In a hand-held grater, the user's fingers pull this lever toward the handle, and its far end pushes a press plate against the food.

Datum: pivot axis; x runs to the drum axis, 165.1 mm away, and z points to the handle side, with the lever shut.
- Pivot: a fixed 4.5 mm wire, straight for 10 mm.
- Press plate: welded to the lever's drum-facing side. Its back is an arc of 22.4 mm radius about the drum axis.
- Hopper: the lever enters through a slot 14.5 mm wide. The slot's closed end, at x 142, z −23, stops it.
- Fingers pull with up to 100 N in normal use and 200 N at worst, at x 72.
- It must swing out by more than 90° for filling.
- Dishwasher daily, no lubricant. Yearly need: 200,000.

With food under the plate, a 200 N pull bends the lever by 200 × 72 × 93/165 = 8,100 N·mm. A flat strip 17.5 × 1.2 mm would see over 1,900 MPa. So the lever is a pressed channel of 1.2 mm 304, 17.5 mm wide and about 7.8 mm deep under the fingers. That brings the stress to about 230 MPa, or 115 MPa at 100 N. Annealed 304 yields from about 210 MPa, so at 200 N the rims may take a slight set under the fingers. The tail sees more; yielding at both places needs a test.

The channel opens toward the handle, so the fingers meet a smooth back. It bows away from the handle to give them room.

Toward the drum it narrows to a 13.5 mm neck, which has 0.5 mm a side in the slot. Two beads stiffen the neck. Beyond it the sheet opens into an arched pad, 18 mm wide, that fits the plate's back.

At the tail the rims run out smoothly, and a flat strip 10.5 mm wide curls 290° round the wire with a 4.6 mm bore.

CAD program (FreeCAD, mm):

```python
"""Lever."""

import math

import FreeCAD as App
import Part
from FreeCAD import Vector

SHELL_R = 19.6
TOOTH_H = 1.2
TAIL_X = -165
LEG_Z = 6.5
DEPTH = 52
CURL = 290
LEVER_T, LEVER_EDGE_R = 1.2, 1.2
LEVER_W, CURL_R, TAIL_W, NECK_W = 17.5, 2.3, 10.5, 13.5
BACK = [(19, -9.3, 20), (72, -22.5, 600), (135, -31, 10), (156, -20.8, 6)]  # corners of the inner face: x, z, radius
RIM = [(0, -2.2), (8, -5.1, 12), (22, -6, 20), (72, -15, 500), (132, -26.6, 12), (148, -22.2, 3), (152.5, -20.2, 3), (175, -20.2)]  # and of the rims' edge, which runs out into the flat tail
TAIL_TO, RIM_FROM, RIM_TO, NECK_FROM, NECK_TO, TAIL_TAPER = 3, 11, 123, 129, 152, 0.5
BEAD_FROM, BEAD_TO, BEAD_RUN_OUT, BEAD_Y, BEAD_R, BEAD_DEPTH = 120, 150, 5, 2.3, 1.3, 1
PAD_W, PAD_TO, PAD_R, PAD_FLARE = 18, 170, 4, 30
PLATE_T = 0.8
PLATE_GAP = 0.8
PLATE_ARC = 88

ORIGIN = Vector(0, 0, 0)
X_AXIS, Y_AXIS, Z_AXIS = Vector(1, 0, 0), Vector(0, 1, 0), Vector(0, 0, 1)


def polar(radius, angle):
    return Vector(radius * math.cos(math.radians(angle)), radius * math.sin(math.radians(angle)), 0)


def touch_angle(point, radius, side):
    """Where a line from the point touches a circle about the origin."""
    return math.degrees(math.atan2(point.y, point.x) + side * math.acos(radius / point.Length))


def layer(corners, depth):
    """The corners (x, z, radius) of a side view, moved so deep under itself."""
    points = [Vector(c[0], c[1], 0) for c in corners]
    downs = [(b - a).normalize().cross(Z_AXIS) for a, b in zip(points, points[1:])]
    moved = []
    for (x, z, *radius), a, b in zip(corners, downs[:1] + downs, downs + downs[-1:]):
        shift = (a + b) * (depth / (1 + a.dot(b)))
        growth = depth if a.cross(b).z > 0 else -depth
        moved.append((x + shift.x, z + shift.y, *(r + growth for r in radius)))
    return moved


def rounded(corners):
    """A line through the corners, sharp where a corner has no radius."""
    points = [Vector(c[0], c[1], 0) for c in corners]
    edges = []
    last = points[0]
    for before, point, after, corner in zip(points, points[1:], points[2:], corners[1:]):
        if len(corner) < 3:
            edges.append(Part.makeLine(last, point))
            last = point
            continue
        radius = corner[2]
        back, on = (before - point).normalize(), (after - point).normalize()
        half = back.getAngle(on) / 2
        start = point + back * (radius / math.tan(half))
        middle = point + (back + on).normalize() * (radius / math.sin(half) - radius)
        end = point + on * (radius / math.tan(half))
        edges += [Part.makeLine(last, start), Part.Arc(start, middle, end).toShape()]
        last = end
    edges.append(Part.makeLine(last, points[-1]))
    return Part.Wire(edges)


def extrude_both(outline, distance):
    """The area in the outline, extruded so far up and down."""
    area = Part.Face(outline)
    area.translate(Vector(0, 0, -distance))
    return area.extrude(Vector(0, 0, 2 * distance))


def upright(shape):
    """Turn a side view drawn in the XY plane up into the XZ plane."""
    return shape.rotated(ORIGIN, X_AXIS, 90)


def above(corners, width, level=25):
    """All that lies over a side view, so wide to either side."""
    first, last = (corners[0][0], level), (corners[-1][0], level)
    return upright(extrude_both(rounded([first, *corners, last, first]), width))


def both_sides(corners):
    """All that lies between a line and its mirror image, in plan."""
    outline = corners + [(x, -y, *r) for x, y, *r in reversed(corners)]
    return extrude_both(rounded(outline + outline[:1]), DEPTH)


PLATE_R = SHELL_R + TOOTH_H + PLATE_GAP
REACH = math.hypot(TAIL_X, LEG_Z)
TAIL_SLOPE = -90 - touch_angle(Vector(*BACK[0][:2], 0), CURL_R, -1)


def lever_line(depth):
    """Side view of the lever's inner face, or of a layer so deep under it, from the curl to the pad on the press plate."""
    seat, axis = PLATE_R + PLATE_T, Vector(REACH, 0, 0)
    land = touch_angle(Vector(*BACK[-1][:2], 0) - axis, seat, 1)
    step = PLATE_ARC / 4
    start = polar(CURL_R, -90 - TAIL_SLOPE)
    pad = axis + polar(seat / math.cos(math.radians(step)), land + step)
    end = axis + polar(seat / math.cos(math.radians(step)), land + 3 * step)
    return layer([(start.x, start.y), *BACK, (pad.x, pad.y, seat), (end.x, end.y)], depth)


def height(x):
    """Height of the inner face on the straights beside its lowest corner."""
    (x0, z0, _), (x1, z1, _) = BACK[1:3] if x < BACK[2][0] else BACK[2:4]
    return z0 + (z1 - z0) * (x - x0) / (x1 - x0)


def is_bottom_edge(edge):
    """Whether the edge runs along the lever, between its back and a wall."""
    center = edge.CenterOfMass
    tangent = edge.tangentAt(edge.getParameterByLength(edge.Length / 2))
    return center.z < 0 and abs(center.y) > 1 and abs(tangent.z) < 0.9


def lever_form(depth):
    """All that lies over a layer of the lever: a channel that narrows to a neck with two beads, and opens out flat at the tip."""
    lift = BEAD_R - BEAD_DEPTH
    body, neck = LEVER_T - LEVER_W / 2, LEVER_T - NECK_W / 2
    wall = layer([(-TAIL_TO, body + TAIL_TAPER), (RIM_FROM, body, 20), (RIM_TO, body, 10), (NECK_FROM, neck, 10), (NECK_TO, neck, PAD_R), (PAD_TO + PAD_R, neck - PAD_FLARE)], depth)
    run = [(x, height(x) + lift) for x in (BEAD_FROM + BEAD_RUN_OUT, BEAD_TO - BEAD_RUN_OUT)]
    ends = [(x, height(x) + BEAD_R + lift) for x in (BEAD_FROM, BEAD_TO)]

    form = above(lever_line(depth), 2 * PAD_FLARE).common(both_sides(wall))
    form = form.makeFillet(LEVER_EDGE_R + depth, [e for e in form.Edges if is_bottom_edge(e)])

    bead_r = BACK[2][2] - lift
    path = rounded([ends[0], (*run[0], bead_r), (BACK[2][0], BACK[2][1] + lift, bead_r), (*run[1], bead_r), ends[1]])
    start = Vector(*ends[0], 0)
    along = Vector(*run[0], 0) - start
    # the quarter turn puts the seam at the bead's side, inside the form
    section = Part.makeCircle(BEAD_R + depth, start, along).rotated(start, along, 90)
    bead = upright(path.makePipeShell([Part.Wire([section])], True, False))
    for y in (-BEAD_Y, BEAD_Y):
        form = form.fuse(bead.translated(Vector(0, y, 0)))
    return form


def lever_plan():
    tail, rim = TAIL_W / 2, PAD_W / 2
    return both_sides([(-TAIL_TO, tail), (TAIL_TO, tail, PAD_R), (RIM_FROM, rim, PAD_R), (PAD_TO, rim, PAD_R)])


lever = (
    lever_form(LEVER_T)
    .cut(lever_form(0))
    .common(lever_plan())
    .cut(above(RIM, PAD_W, DEPTH))
)

# square off the tail, through the axis of the curl
tail_end = Part.makeBox(DEPTH, 2 * DEPTH, 2 * DEPTH, Vector(-DEPTH, -DEPTH, -DEPTH))
lever = lever.cut(tail_end.rotated(ORIGIN, Y_AXIS, TAIL_SLOPE))

# curl round the pivot wire
strip = Part.Face(Part.makePolygon([
    Vector(0, -TAIL_W / 2, -CURL_R - LEVER_T),
    Vector(0, TAIL_W / 2, -CURL_R - LEVER_T),
    Vector(0, TAIL_W / 2, -CURL_R),
    Vector(0, -TAIL_W / 2, -CURL_R),
    Vector(0, -TAIL_W / 2, -CURL_R - LEVER_T),
]))
curl = strip.revolve(ORIGIN, Y_AXIS, CURL).rotated(ORIGIN, Y_AXIS, TAIL_SLOPE)

result = lever.fuse(curl).removeSplitter()
Part.show(result)
```
